In the middle of a test table's turning deck is a round opening, 132 mm across, through which a fitter reaches the frame's main screws and a motor plug. A removable lid has to keep dropped screws and fingers out and bear a hand leaning on it with 300 N; the deck offers four M3 threads on a 140 mm circle about the opening's centre, the room is dry, and 20 lids a year are needed.

The lid needs only to span the hole and come off easily, so it is a flat disc, laser cut from 5052 sheet without tooling, then countersunk and painted.

At 152 mm across it laps the deck by 10 mm all round and leaves 6 mm of metal outside the screw centres. The thickness is 3 mm. With 300 N under the heel of a hand, 50 mm across, in the middle of the opening, the bending moment is about 300 / (4π) × (1 + 1.33 × ln(66 / 25)) = 55 N mm per mm of width, and the stress 6 × 55 / 3² = 37 MPa, far below what the sheet bears. The same 3 mm takes the 1.7 mm countersinks of the M3 screws, so their heads lie flush and nothing catches a sleeve or a cable.

The model, in build123d:

```python
"""Deck cover."""

import math
from typing import NamedTuple
from build123d import *

CLEARANCE = {3: 3.4, 4: 4.5, 5: 5.5, 6: 6.6, 8: 9, 10: 11}
COUNTERBORE = {4: 8, 5: 9.5}
SUNK_HEAD = 2.24  # ISO 10642, times the thread


class Screws(NamedTuple):
    """A set of screws. Their heads bear at z = seat and look toward +z (way 1) or -z; they pass grip before they take thread."""

    size: int
    length: int
    spots: list
    seat: float
    grip: float
    way: int = 1
    standard: str = "ISO4762"
    sink: float = 0  # depth of the counterbore

    def places(self, origin=0):
        return [Pos(x, y, self.seat - origin) * Rot(0 if self.way > 0 else 180, 0, 0) for x, y in self.spots]


def polar(radius, angle):
    return radius * math.cos(math.radians(angle)), radius * math.sin(math.radians(angle))


def ring_of(count, diameter, start=0):
    return [polar(diameter / 2, start + 360 * k / count) for k in range(count)]


DECK_Z = 315
DECK_COVER_D, DECK_COVER_T = 152, 3
DECK_SCREWS = Screws(3, 10, ring_of(4, 140), DECK_Z + DECK_COVER_T, DECK_COVER_T, standard="ISO10642")
UP = (Align.CENTER, Align.CENTER, Align.MIN)


def hole_form(*outline):
    """What a drill, tap or countersink takes out: (diameter, z) from the mouth down."""
    points = [(0, 0, outline[0][1])] + [(d / 2, 0, z) for d, z in outline]
    if outline[-1][0]:
        points.append((0, 0, outline[-1][1]))
    return Solid.revolve(Face(Wire.make_polygon(points)), 360, Axis.Z)


def clearance_holes(screws, origin=0):
    """The plain, counterbored or countersunk holes that a set of screws passes."""
    d, head = CLEARANCE[screws.size], SUNK_HEAD * screws.size
    if screws.standard == "ISO10642":
        mouth = [(head, 0), (d, (d - head) / 2)]
    elif screws.sink:
        mouth = [(COUNTERBORE[screws.size], screws.sink), (COUNTERBORE[screws.size], 0), (d, 0)]
    else:
        mouth = [(d, 0)]
    with Locations(*screws.places(origin)):
        add(hole_form(*mouth, (d, -screws.grip)), mode=Mode.SUBTRACT)


with BuildPart() as cover:
    Cylinder(DECK_COVER_D / 2, DECK_COVER_T, align=UP)
    clearance_holes(DECK_SCREWS, DECK_Z)

result = cover.part
```
